Background: a test rig's steel floor plate lies on joists that run from its front sill to its rear sill. Design one joist.

Requirements:
- The sills' inner faces are 1,720 mm apart. The joist's top and underside are level with theirs, 90 mm apart.
- At each end a bracket with two M8 screws, 22.5 mm above and below mid-height, joins one side to the sill.
- The floor plate is held by M8 screws on the centreline, 700 mm either side of the middle.
- A levelling foot stands under the middle. Its M16 stud enters from below and is turned by a key from above, through the floor plate. The foot's disc has two M8 screws, 45 mm either side along the joist.
- A table leg may put 3,000 N anywhere on it.
- 80 a year, indoors.

All the screws lie on lines along the joist, so a slotted profile takes them without drilled and tapped holes. I use 45 × 90 mm 6063, on edge, sawn to 1,720 mm and anodised.

The foot in the middle leaves two spans of 860 mm. With 3,000 N halfway along one, and 88 cm⁴ from the outer walls alone, the sag is FL³/48EI = 0.64 mm. Without that foot the span would double and the sag would be eight times as much.

One 17 mm hole goes right through the 90 mm height at the middle, drilled in a jig. It clears the M16 stud from below and lets the key reach it from above, so the foot can be set after the floor plate is down. The ends stay plain, because the brackets hold on the sides.

The part in CadQuery (millimetres):

```python
"""Joist, drawn standing: z runs along it from one end, and y is its height, from mid-height. The hole in its middle takes a foot's stud from below and the key for it from above."""

import cadquery as cq

GRID = 45
SLOT = GRID / 2  # from an edge to the first slot
POST = 2 * GRID
SKIN, WEB, EDGE_R, CORE_BOSS = 4.5, 5, 3, 17
SLOT_SHAPE = [(5, 0), (5, 5), (10, 5), (10, 9), (5.5, 13.5)]  # half width and depth
SLOT_WALL = [(13.5, 1), (13.5, 10.5), (7.5, 16.5)]
DEPTH = 1900
JOIST_L = DEPTH - 2 * POST
FOOT_WAY = 17


def mirrored(half):
    """The closed outline of a half and its mirror image."""
    return half + [(-u, v) for u, v in reversed(half)] + half[:1]


cores = [(0, -SLOT), (0, SLOT)]
slots = [
    cq.Location((x, y, 0), (0, 0, 1), angle)
    for x, y, angle in [
        (0, -POST / 2, 0),
        (SLOT, -SLOT, 90),
        (SLOT, SLOT, 90),
        (0, POST / 2, 180),
        (-SLOT, SLOT, 270),
        (-SLOT, -SLOT, 270),
    ]
]

section = (
    cq.Sketch()
    .rect(GRID, POST)
    .vertices()
    .fillet(EDGE_R)
    .reset()
    .rect(GRID - 2 * SKIN, POST - 2 * SKIN, mode="s")
    .rect(WEB, GRID + WEB)
    .push(slots)
    .polygon(mirrored(SLOT_WALL))
    .reset()
    .push(cores)
    .rect(CORE_BOSS, CORE_BOSS)
    .circle(3.4, mode="s")
    .reset()
    .push(slots)
    .polygon(mirrored(SLOT_SHAPE), mode="s")
    .reset()
    .clean()
)

joist = cq.Workplane("XY").placeSketch(section).extrude(JOIST_L)

foot_way = (
    cq.Workplane("XZ", origin=(0, 0, JOIST_L / 2))
    .circle(FOOT_WAY / 2)
    .extrude(POST / 2, both=True)
)

result = joist.cut(foot_way)
```
